Inside each spring of a small rover sits an oil damper. This is its moving part, fixed to the spring seat below.

Heights are from the top of the spring seat, at ride height.

- Cylinder: 9 mm bore, closed at 32 mm, holding silicone oil of 1000 cSt and some air.
- Gland: 4 mm bore from 9.8 to 16.5 mm, with an O-ring of 3.8 x 1 mm. The gland goes on from the lower end before the seat.
- Stroke: 8.5 mm up and 3.0 mm down. A rubber ring of 3.5 x 1.5 mm, on the rod under the piston and 1.25 mm thick when squeezed, must stop the downward stroke against the gland.
- Seat: M3 thread 6.3 mm deep, with a 60° countersink at its mouth and a bore right through.
- Damping wanted: about 130 N s/m, or 65 N at 0.5 m/s.
- The finished damper is closed before the seat is screwed on, so the part must be held from below.

600 a year.

Piston and rod are one piece, turned from 303 stainless steel, so no joint can work loose in the oil and the sealing surface does not corrode.

The rod is 3.96 mm across. The piston is 8.92 mm across and 2 mm thick, with its underside at 20.7 mm: the gland's top, plus the squeezed ring, plus the 3.0 mm stroke. At full bump 0.75 mm is left above it.

Oil passes through two 1 mm orifices. They are sized for 130 N s/m, which a test must confirm. They stand 3.5 mm from the axis because of the rubber ring, which is about 6.9 mm across on the rod. At 3.2 mm, midway between rod and rim, it would lie under 0.7 mm of each orifice's width. The way past it would be 0.5 mm wide and about 0.7 mm² in area round the orifice's mouth, less than the orifice's own 0.8 mm², and the damping would be too strong. At 3.5 mm the way is 0.75 mm wide and about 1.2 mm² in area. The ring still lies under 0.45 mm of each orifice, so the test must be made with the ring in place. That leaves 0.46 mm of rim, and 0.16 mm at the faces, where the piston has 0.3 mm chamfers; much further out, the orifices would break into these.

The lower end is M3. Between thread and rod is a cone of 30° a side. It leads the rod through the O-ring without cutting it, and then beds in the seat's countersink to centre the joint. A 1.5 mm hexagon socket in the tip takes a key through the seat's bore, so nothing grips the rod's sealing surface.

CAD program (build123d, mm):

```python
"""Piston rod. Heights are from the ground: the spring seat's top is at z = 88. The two orifices are sized for 130 N s/m, a third of critical at the wheel. A key through the seat's bore holds the rod by its tip while the seat is screwed on."""

import math
from build123d import *

SIDES = (1, -1)
LEAD_IN = 0.3
TAP_DRILL = {3: 2.5, 4: 3.3, 10: 9}  # M10 is fine, 1 a turn


def sin(degrees):
    return math.sin(math.radians(degrees))


def tan(degrees):
    return math.tan(math.radians(degrees))


def both(*points):
    """The points and their mirror images in x."""
    return [(side * x, y) for x, y in points for side in SIDES]


ARM_L = 33
ARM_SLOPE = 15
DROOP = 11
SPRING_Z = (86.5, 118)
DAMPER_BORE = 9
DAMPER_Z = 99.5
GLAND_L = 5
PISTON_ROD_D = 4
PISTON_T = 2
RUN = 0.04
ORIFICE_D, ORIFICES, ROD_SOCKET, SOCKET_PILOT = 1, both((3.5, 0)), (1.5, 2), (0.05, 0.5)  # a socket's pilot hole is so much smaller and deeper
BUFFER, BUFFER_SQUEEZE = (3.5, 1.5), 0.25  # bore, cord: one such ring on the rod ends the bump, and one the droop
PISTON_Z = DAMPER_Z + GLAND_L + BUFFER[1] - BUFFER_SQUEEZE + ARM_L / 2 * (sin(ARM_SLOPE + DROOP) - sin(ARM_SLOPE))
SEAT_TOP = SPRING_Z[0] + 1.5
ROD_TIP, ROD_CONE = SEAT_TOP - 5.5, 30  # the cone leads the rod into its seal, and then beds in the spring seat


def turned(*profile):
    """A body of revolution about z, from its section as (radius, z)."""
    with BuildPart() as part:
        with BuildSketch(Plane.XZ):
            Polygon(*profile, align=None)
        revolve(axis=Axis.Z)
    return part.part


def solid_of(outside):
    return turned((0, outside[0][1]), *outside, (0, outside[-1][1]))


def plain(diameter, z0, z1, edge=LEAD_IN):
    """The side of a cylinder with chamfered ends; a negative edge gives a bore's."""
    r = diameter / 2
    return [(r - edge, z0), (r, z0 + abs(edge)), (r, z1 - abs(edge)), (r - edge, z1)]


def blind(diameter, depth):
    """A drilled hole with its point, down from z = 0."""
    return turned((0, 0), (0, -depth - diameter / 2 * tan(31)), (diameter / 2, -depth), (diameter / 2, 0))


def relief(size, z, way):
    """The groove between a shoulder at z and a thread that runs that way from it."""
    width, r = {3: 1.2, 4: 1.2}[size], TAP_DRILL[size] / 2 - 0.15
    return [(r, z), (r, z + way * width), (size / 2, z + way * width)][::way]


ROD_R = (PISTON_ROD_D - RUN) / 2
CONE_FOOT = SEAT_TOP - (ROD_R - 3 / 2) / tan(ROD_CONE)
PISTON_OUTSIDE = [*plain(3, ROD_TIP, SEAT_TOP)[:2], *relief(3, CONE_FOOT, -1), (3 / 2, CONE_FOOT), (ROD_R, SEAT_TOP), (ROD_R, PISTON_Z), *plain(DAMPER_BORE - 2 * RUN, PISTON_Z, PISTON_Z + PISTON_T)]


def socket(across, depth):
    """A broached hexagon and its pilot hole, down from z = 0."""
    with BuildPart() as hollow:
        with BuildSketch():
            RegularPolygon(across / 2, 6, major_radius=False)
        extrude(amount=-depth)
        add(blind(across - SOCKET_PILOT[0], depth + SOCKET_PILOT[1]))
    return hollow.part


with BuildPart() as rod:
    add(solid_of(PISTON_OUTSIDE))
    with Locations(Location((0, 0, ROD_TIP), (180, 0, 0))):
        add(socket(*ROD_SOCKET), mode=Mode.SUBTRACT)
    with Locations(*((x, y, PISTON_Z + PISTON_T) for x, y in ORIFICES)):
        Hole(ORIFICE_D / 2, PISTON_T)

result = rod.part
```
